A ball screw moves the frame of a walking floor machine to and fro. Please design the piece that ties its nut to the sled above.

Datum is the screw's axis, which is horizontal. The sled's deck, 12 mm thick, has its underside 16 mm above. The nut has a 24 mm barrel, 22 mm long behind a flange 40 mm wide with flats 25 mm apart; the flange has two M4 clearance holes 32 mm apart, level with the axis.

Below lies a turntable whose top is 30 mm under the axis at rest. The sled sinks 10 mm towards it in use, and this piece must meet it as a hard stop 1 mm later.

The screw pushes with 340 N, 680 N at peak, and the stop may see 1,940 N. 30 a year, in a dusty but covered place.

The stop sets the height: 30 − 11 puts the underside 19 mm below the axis, and the deck puts the top 16 mm above it. That makes a block 35 mm high, sawn from aluminium flat bar and bored; nothing about it needs a more costly shape.

It is 20 mm thick, so it holds nearly the whole barrel. The 24 mm bore leaves 7 mm of metal underneath, where the block lands on the turntable. Two blind M4 threads take the flange.

Two M5 threads enter the top edge, 26 mm each side of the axis and in the middle of the thickness. The peak push of 680 N acts 16 mm below the deck. Over the 10 mm from screw to edge this pulls each screw with 680 x 16 / 10 / 2 = 544 N, which is little for M5. The width of 64 mm leaves 3.5 mm outside these threads.

CAD program (FreeCAD, mm):

```python
"""Nut bracket. Hangs the step screw's nut under the deck; its underside is the lift's lower stop.
The screw's axis is drawn along z, through the origin, and +y is up; DECK_Z, STEP_SCREW_Z and TABLE_TOP are heights above the floor."""

import FreeCAD as App
import Part
from FreeCAD import Vector

Y = Vector(0, 1, 0)
Z = Vector(0, 0, 1)
SIDES = (1, -1)
PITCH = {3: 0.5, 4: 0.7, 5: 0.8, 6: 1, 8: 1.25, 10: 1.5}
LEAD_IN = 0.5
OVERRUN = 1  # from the end of a range to its hard stop
NUT_D = 24
NUT_HOLES = 32
FOOT_T = 6
SLEW_H = 20
SLEW_STEP = 4
TABLE_Z, TABLE_T = FOOT_T + SLEW_STEP + SLEW_H, 10
TABLE_TOP = TABLE_Z + TABLE_T
DECK_Z = 86
NUT_BRACKET_X = 32
NUT_BRACKET_T = 20
NUT_BRACKET_BOLT = 26
STEP_SCREW_Z = 70
LIFT_DOWN = 10


def seat(size, at, way, depth):
    """A bored hole with a lead-in at its mouth."""
    bore = Part.makeCylinder(size / 2, depth, at, way)
    return [bore, Part.makeCone(size / 2 + LEAD_IN, size / 2, LEAD_IN, at, way)]


def blind(size, at, way, depth):
    """A hole tapped so deep, with its core drilled three pitches deeper."""
    pitch = PITCH[size]
    thread = Part.makeCylinder(size / 2, depth, at, way)
    core = Part.makeCylinder(round(size - pitch, 1) / 2, depth + 3 * pitch, at, way)
    return [thread, core]


def both(*points):
    """Each point and its mirror image across the first axis' zero."""
    return [Vector(s * p[0], *p[1:]) for p in points for s in SIDES]


def block(x0, x1, y0, y1, z0, z1):
    return Part.makeBox(x1 - x0, y1 - y0, z1 - z0, Vector(x0, y0, z0))


NUT_BRACKET_TOP, NUT_BRACKET_LOW = DECK_Z - STEP_SCREW_Z, TABLE_TOP + LIFT_DOWN + OVERRUN - STEP_SCREW_Z

# nut
holes = seat(NUT_D, Vector(0, 0, NUT_BRACKET_T), -Z, NUT_BRACKET_T)
# flange
for p in both((NUT_HOLES / 2, 0, NUT_BRACKET_T)):
    holes += blind(4, p, -Z, 12)
# deck
for p in both((NUT_BRACKET_BOLT, NUT_BRACKET_TOP, NUT_BRACKET_T / 2)):
    holes += blind(5, p, -Y, 15)

part = block(-NUT_BRACKET_X, NUT_BRACKET_X, NUT_BRACKET_LOW, NUT_BRACKET_TOP, 0, NUT_BRACKET_T)
for hole in holes:
    part = part.cut(hole)

result = part.removeSplitter()
Part.show(result)
```
